A toothed belt in a 34 mm wide trough needs its idler held firmly, yet movable by 2 mm either way for tensioning. This part carries the idler's post, whose foot is 8.04 mm in diameter. Taking the idler's axis and the trough's floor as datum, the idler's flanges are 24 mm across and begin 6.5 mm up, and the belt pulls with 140 N at 15.5 mm. The floor has two M4 threads 19 mm behind the axis, 10 mm either side of the middle. An M4 jack screw comes through the end wall, 34 mm behind the axis and 4.5 mm up. Dust and flux fumes reach it; 1200 a year are required.

Under the idler only 6.5 mm of height is free, so the block's nose is 5.5 mm thick and clears the flange by 1 mm. Behind the flange it rises to 9 mm, which gives the jack screw's thread metal above and below.

The post is pressed into an 8 mm hole through the nose. The belt's 140 N acts well above that short seat and tries to tip the post. Mild steel is three times as stiff as aluminium, which counts in so thin a nose; zinc protects it.

Two slots, 4 mm longer than they are wide, give the 2 mm of adjustment each way. The block is 33.4 mm wide, so the trough guides it with 0.3 mm on each side and the idler stays in line. Its tail ends 30 mm behind the axis, 4 mm short of the wall. It is milled from bright bar, and the M4 thread is cut 12 mm deep from the end.

CAD program (FreeCAD, mm):

```python
"""Idler block."""

import math
import FreeCAD as App
import Part
from FreeCAD import Vector


def grid(us, vs):
    return [(u, v) for u in us for v in vs]


def both(half, middle=0):
    return (middle - half, middle + half)


PITCH = {2: 0.4, 3: 0.5, 4: 0.7, 5: 0.8, 6: 1, 8: 1.25}
CLEAR = {3: 3.4, 4: 4.5, 5: 5.5, 6: 6.6, 8: 9}
TROUGH_W = 34
IDLER_NOSE = 5.5
IDLER_TAIL = 9
IDLER_SCREWS = grid([-19], both(10))
JACK_W = 4.5
POST_FOOT = 8


def across(axis, point, at=0):
    """A point on the plane square to an axis: (y, z) across X, (x, z) across Y, (x, y) across Z."""
    u, v = point
    return {"X": Vector(at, u, v), "Y": Vector(u, at, v), "Z": Vector(u, v, at)}[axis]


def block(xs, ys, zs):
    return Part.makeBox(xs[1] - xs[0], ys[1] - ys[0], zs[1] - zs[0], Vector(xs[0], ys[0], zs[0]))


def slot(x, y, length, d, height):
    """A slot along X, length between its end centres."""
    a, b, r = x - length / 2, x + length / 2, d / 2
    outline = Part.Wire([
        Part.LineSegment(Vector(a, y - r, 0), Vector(b, y - r, 0)).toShape(),
        Part.Arc(Vector(b, y - r, 0), Vector(b + r, y, 0), Vector(b, y + r, 0)).toShape(),
        Part.LineSegment(Vector(b, y + r, 0), Vector(a, y + r, 0)).toShape(),
        Part.Arc(Vector(a, y + r, 0), Vector(a - r, y, 0), Vector(a, y - r, 0)).toShape(),
    ])
    return Part.Face(outline).extrude(Vector(0, 0, height))


def holes(shape, axis, points, d, start, end):
    for point in points:
        base = across(axis, point, start)
        along = across(axis, point, end) - base
        shape = shape.cut(Part.makeCylinder(d / 2, along.Length, base, along))
    return shape


def tapped(shape, axis, points, size, mouth, end):
    """Blind threads, drilled three pitches deeper."""
    shape = holes(shape, axis, points, size, mouth, end)
    return holes(shape, axis, points, round(size - PITCH[size], 1), end, end + math.copysign(3 * PITCH[size], end - mouth))


O = [(0, 0)]

part = block((-30, 8), both(TROUGH_W / 2 - 0.3), (0, IDLER_TAIL))
corners = [e for e in part.Edges if e.BoundBox.ZLength > IDLER_TAIL / 2]
part = part.makeFillet(2, corners)
# The cut runs past the nose end
part = part.cut(block((-13, 8 + 1), both(TROUGH_W / 2), (IDLER_NOSE, IDLER_TAIL + 1)))
for x, y in IDLER_SCREWS:
    part = part.cut(slot(x, y, 4, CLEAR[4], IDLER_TAIL))
part = holes(part, "Z", O, POST_FOOT, 0, IDLER_NOSE)
part = tapped(part, "X", [(0, JACK_W)], 4, -30, -18)

result = part.removeSplitter()
Part.show(result)
```
